An encoder sits behind a servo motor's shaft and needs a true seat, while leads from the motor must get past it. Distances are from the motor's mounting face; angles from the right-hand flat, seen from the rear.

1. Encoder: 94 mm H7 seat with its face at 174.5 mm; four M4 threads on a 107 mm circle at 60° and every 90°. Its body needs 86 mm across for 28 mm below that face, then 62 mm across down to 30 mm.
2. A coupling 32 mm across turns on the axis and comes through from the front.
3. Support ring: 128 mm bore, seat at 171 mm in a recess 150.6 mm wide; four M4 screws on a 142 mm circle at 0° and every 90°. The piece itself may not stand above 176 mm.
4. Leads rise at 76 mm radius, at 22.5° and 247.5°; others come up inside the ring.
5. Centring play at most 0.05 mm. 5,000 a year.

The shape is a cup hung in a ring by four bridges, which a die casting in A380 gives in one piece.

- Skirt and encoder seat are turned in one chucking, so they share an axis. The skirt is 128 h6 (127.975 to 128 mm), and the ring's designer is asked to make the bore 128 H6 (128 to 128.025 mm). Together they give 0 to 0.05 mm of play, which is what is allowed. A 127.96 mm skirt would have 0.04 mm at nominal size and leave only 0.01 mm for the tolerances of both diameters, which series turning does not hold.
- The cup goes down to 145 mm, with a 64 mm recess to 143.5 mm, which clears the encoder's body. Its floor is 2.5 mm thick, and a 46 mm opening leaves 7 mm round the coupling.
- Between the cup and the ring, from 100 to 123 mm across, four windows let leads through.
- The bridges are 16.5 mm wide and lie at the encoder's screws, so each M4 thread gets 7.3 mm of metal.
- Two 9 mm notches in the rim pass the outer leads.
- Only the fits, the encoder's face, the ring's seat and the holes are machined.

CAD program (CadQuery, mm):

```python
"""Encoder carrier."""

import math
import cadquery as cq

STOCK = 0.8  # on faces that are machined
BORE_STOCK = 0.5
POCKET_DRAFT = 2
LEAD_IN = 0.5
RIM_Z = 176
RING_BORE = 128
CARRIER_D = 150
CARRIER_Z = 171
CARRIER_PCD = 142
CARRIER_ANGLES = [0, 90, 180, 270]
SKIRT_Z = 168
WINDOW_D = 123
WINDOW_CORNER = 2.5
BRIDGE_W = 16.5
BRIDGE_ANGLES = [60, 150, 240, 330]
PAD_D = 121
PAD_Z = 174.5
ENCODER_PCD = 107  # 4 x M4 and a 94 H7 mouth take the pulse coder
MOUTH_D = 94
MOUTH_Z = 165
CUP_D = 100
CUP_BORE = 91
CUP_FLOOR_D = 88
CUP_FLOOR_Z = 145
CUP_WALL = 2.5
RECESS_D = 64
RECESS_Z = 143.5
CUP_OPENING = 46
NOTCH_W = 9
NOTCH_R = 69
NOTCH_ANGLES = [22.5, 247.5]
EJECTOR_D = 8
EJECTOR_R = 68
EJECTOR_DEPTH = 0.2
INNER_EJECTOR_D = 6
INNER_EJECTOR_R = 27.8
CLEAR = {3: 3.4, 4: 4.5, 5: 5.5, 6: 6.6}


def polar(r, angle):
    return (r * math.cos(math.radians(angle)), r * math.sin(math.radians(angle)))


def on_circle(diameter, angles):
    return [polar(diameter / 2, a) for a in angles]


def outline(points):
    """A sketch through points (x, y), or (x, y, radius) where the corner is rounded."""
    corners = [p[:2] for p in points]
    sketch = cq.Sketch().polygon(corners + corners[:1])
    for x, y, *radius in points:
        if radius:
            corner = cq.selectors.NearestToPointSelector((x, y, 0))
            sketch = sketch.reset().vertices(corner).fillet(radius[0])
    return sketch.reset()


def drafted(sketch, z0, z1, angle):
    """The sketch drawn from z0 to z1, narrowing by the draft angle."""
    return cq.Workplane("XY", origin=(0, 0, z0)).placeSketch(sketch).extrude(z1 - z0, taper=angle)


def bosses(places, diameter, z0, z1, angle=POCKET_DRAFT):
    """Drafted bosses or core pins that have this diameter at z0."""
    return cq.Workplane("XY", origin=(0, 0, z0)).pushPoints(places).circle(diameter / 2).extrude(z1 - z0, taper=angle)


def turned(points):
    """The solid of a profile of (r, z) or (r, z, radius) about z."""
    return cq.Workplane("XZ").placeSketch(outline(points)).revolve(360, (0, 0, 0), (0, 1, 0))


def holes(places, diameter, z0, z1):
    return cq.Workplane("XY", origin=(0, 0, z0)).pushPoints(places).circle(diameter / 2).extrude(z1 - z0)


def carrier_casting():
    under_z, foot_z, pad_z = CARRIER_Z - STOCK, SKIRT_Z - STOCK, PAD_Z + BORE_STOCK
    skirt_r, mouth_r = RING_BORE / 2 + BORE_STOCK, MOUTH_D / 2 - BORE_STOCK
    # drawn with the first bridge along x
    windows = (
        cq.Sketch()
        .circle(WINDOW_D / 2)
        .circle(CUP_D / 2, mode="s")
        .rect(CARRIER_D, BRIDGE_W, mode="s")
        .rect(BRIDGE_W, CARRIER_D, mode="s")
        .vertices()
        .fillet(WINDOW_CORNER)
        .reset()
    )
    notch = outline([(NOTCH_R, -NOTCH_W / 2, 1.5), (CARRIER_D / 2 + 2, -NOTCH_W / 2), (CARRIER_D / 2 + 2, NOTCH_W / 2), (NOTCH_R, NOTCH_W / 2, 1.5)])
    # ring, bridges and cup in one section
    casting = turned([
        (CARRIER_D / 2 + 0.1, under_z), (CARRIER_D / 2 - 0.1, RIM_Z, 0.5), (PAD_D / 2 - BORE_STOCK, RIM_Z), (PAD_D / 2 - 2 * BORE_STOCK, pad_z), (mouth_r, pad_z),
        (mouth_r - 0.3, MOUTH_Z + BORE_STOCK), (CUP_BORE / 2, MOUTH_Z + BORE_STOCK), (CUP_FLOOR_D / 2, CUP_FLOOR_Z, 1), (RECESS_D / 2 + 0.2, CUP_FLOOR_Z),
        (RECESS_D / 2 - 0.2, RECESS_Z), (CUP_OPENING / 2 + 0.1, RECESS_Z), (CUP_OPENING / 2 - 0.1, RECESS_Z - CUP_WALL), (RECESS_D / 2 + 2, RECESS_Z - CUP_WALL),
        (RECESS_D / 2 + 3, CUP_FLOOR_Z - CUP_WALL), (CUP_FLOOR_D / 2 + CUP_WALL + 0.5, CUP_FLOOR_Z - CUP_WALL, 3), (CUP_D / 2 - 0.2, foot_z),
        (skirt_r, foot_z), (skirt_r + 0.2, under_z),
    ])
    casting = casting.cut(drafted(windows, RIM_Z, foot_z, POCKET_DRAFT).rotate((0, 0, 0), (0, 0, 1), BRIDGE_ANGLES[0]))
    for angle in NOTCH_ANGLES:
        casting = casting.cut(drafted(notch, RIM_Z, under_z, POCKET_DRAFT).rotate((0, 0, 0), (0, 0, 1), angle))
    # ejector marks
    casting = casting.cut(bosses(on_circle(2 * EJECTOR_R, range(60, 420, 45)), EJECTOR_D, RIM_Z, RIM_Z - EJECTOR_DEPTH, 10))
    return casting.union(bosses(on_circle(2 * INNER_EJECTOR_R, (30, 150, 270)), INNER_EJECTOR_D, RECESS_Z, RECESS_Z + EJECTOR_DEPTH, 10))


SKIRT_R = RING_BORE / 2 - 0.006  # 128 h6, drawn at mid-tolerance, for a ring bore of 128 H6
SKIRT = [(SKIRT_R - 2 * LEAD_IN, SKIRT_Z - STOCK - LEAD_IN), (SKIRT_R, SKIRT_Z - STOCK + LEAD_IN), (SKIRT_R, CARRIER_Z)]
MOUTH = [(PAD_D / 2, RIM_Z), (PAD_D / 2, PAD_Z), (MOUTH_D / 2 + LEAD_IN, PAD_Z), (MOUTH_D / 2, PAD_Z - 1), (MOUTH_D / 2, MOUTH_Z)]

carrier = (
    carrier_casting()
    .cut(turned([(CARRIER_D, CARRIER_Z), *SKIRT[::-1], (CARRIER_D, SKIRT[0][1])]))
    .cut(turned([(0, MOUTH_Z), *MOUTH[::-1], (0, RIM_Z)]))
    .cut(holes(on_circle(CARRIER_PCD, CARRIER_ANGLES), CLEAR[4], CARRIER_Z, RIM_Z))
    .cut(holes(on_circle(ENCODER_PCD, BRIDGE_ANGLES), 4, SKIRT_Z - STOCK, PAD_Z))
)

result = carrier
```
